- Job: catch molten indium that runs off a long side of a hot table, and keep people's forearms away from the hot edge. It lifts off for emptying.
- Datums: the frame's outer face, and the tops of three brackets that the part stands on, at -1,375, 0 and +1,360 mm from mid-length.
- The working face is 136 mm above the brackets. Work slides on over the part's outer rim.
- The plate is 3,000 mm long and overhangs the frame by 10 mm. Held 75 mm off its middle, it grows at the far end by 23.6e-6 x 180 K x 1,575 mm = 6.7 mm.
- On the front side a terminal duct hangs from 10 to 60 mm out, 38 mm above the brackets. Its screw ends reach 2.5 mm lower, 33 mm out. The part must come out beneath it, tipped.
- Separate sheets close the ends.
- Three M8 studs, 20 mm long, are welded under the part, 85 mm from the frame's face. Wing nuts hold them in slots in the brackets. The slots are 18 mm wide, and the studs' collars 13 mm.
- Nothing may stand more than 250 mm out from the frame.
- Forearms rest on the rim; isopropanol is used for cleaning.
- Yearly need: 40.

A channel with one high and one low wall does both jobs: the low wall tucks under the plate, and the high one holds arms away. I fold it from 1.52 mm 304, passivated, because indium and isopropanol lie on it. Its mass is 273 x 3,022 x 1.52 mm x 8.0e-6 kg/mm³ = 10 kg, which can be lifted off by hand.

- **Outer wall:** 110 mm high, so the rim stays 26 mm below the working face and work passes over it.
- **Width:** 136 mm puts the rim 126 mm from the plate's edge, and 76 mm from the duct.
- **Inner wall:** 35 mm high, which is 3 mm lower than the duct but only 0.5 mm lower than its screw ends. Tipped by 16 degrees, with its rounded fold let down 1.4 mm onto the brackets, the wall reaches 35 x cos 16° + 1.5 x sin 16° - 1.4 = 32.6 mm up, and passes 2.9 mm under the screws. It stands 8.5 mm behind the plate's edge, so drips fall inside.
- **Length:** 3,022 mm reaches 11 mm past each end of the cold plate. The studs have 2.5 mm of play each way in their slots, so a trough seated off centre still reaches 11 - 2.5 = 8.5 mm, more than the 6.7 mm of growth. At 3,016 mm it would reach only 5.5 mm, and leave 1.2 mm of the hot plate's end uncovered.
- **Rim:** its end corners are rounded to 3 mm and its edges deburred by hand, since arms lean there.

CAD program (OpenSCAD, mm):

```openscad
// Long trough. x = 0 is mid-length and z = 0 the tops of the brackets.
// y = 0 is mid-width: the frame's outer face lies at y = 68, and the high wall at -y.

$fn = 96;

SHEET = 1.52;
LONG_R = 4.5;
PLATE_L = 3000;
TROUGH_W = 136;
TROUGH_OUTER = 110;
TROUGH_INNER = 35;
RIM_R = 3;
LONG_TROUGH_L = PLATE_L + 22;  // covers the plate's growth and the studs' play

eps = 0.1;

length = LONG_TROUGH_L;

// Upright rectangle on y = 0 with its two lower corners rounded.
module round_bottom(width, height, radius) {
    hull() {
        for (side = [-1, 1])
            translate([side * (width / 2 - radius), radius])
                circle(r = radius);
        translate([-width / 2, radius])
            square([width, height - radius]);
    }
}

// Section of folded sheet, open at the top, with its right wall cut lower.
module channel(width, left, right, radius, thick = SHEET) {
    difference() {
        round_bottom(width, left, radius + thick);
        translate([0, thick])
            round_bottom(width - 2 * thick, left, radius);
        translate([0, right])
            square([width, left]);
    }
}

// Side view of the trough, with the upper corners of the tall wall rounded.
module side_outline() {
    hull() {
        for (side = [-1, 1])
            translate([side * (length / 2 - RIM_R), TROUGH_OUTER - RIM_R])
                circle(r = RIM_R);
        translate([-length / 2, -eps])
            square([length, TROUGH_OUTER - RIM_R + eps]);
    }
}

module gutter() {
    intersection() {
        rotate([90, 0, 90])
            linear_extrude(height = length + 2 * eps, center = true)
                channel(TROUGH_W, TROUGH_OUTER + eps, TROUGH_INNER, LONG_R);
        rotate([90, 0, 0])
            linear_extrude(height = TROUGH_W + 2 * eps, center = true)
                side_outline();
    }
}

gutter();
```
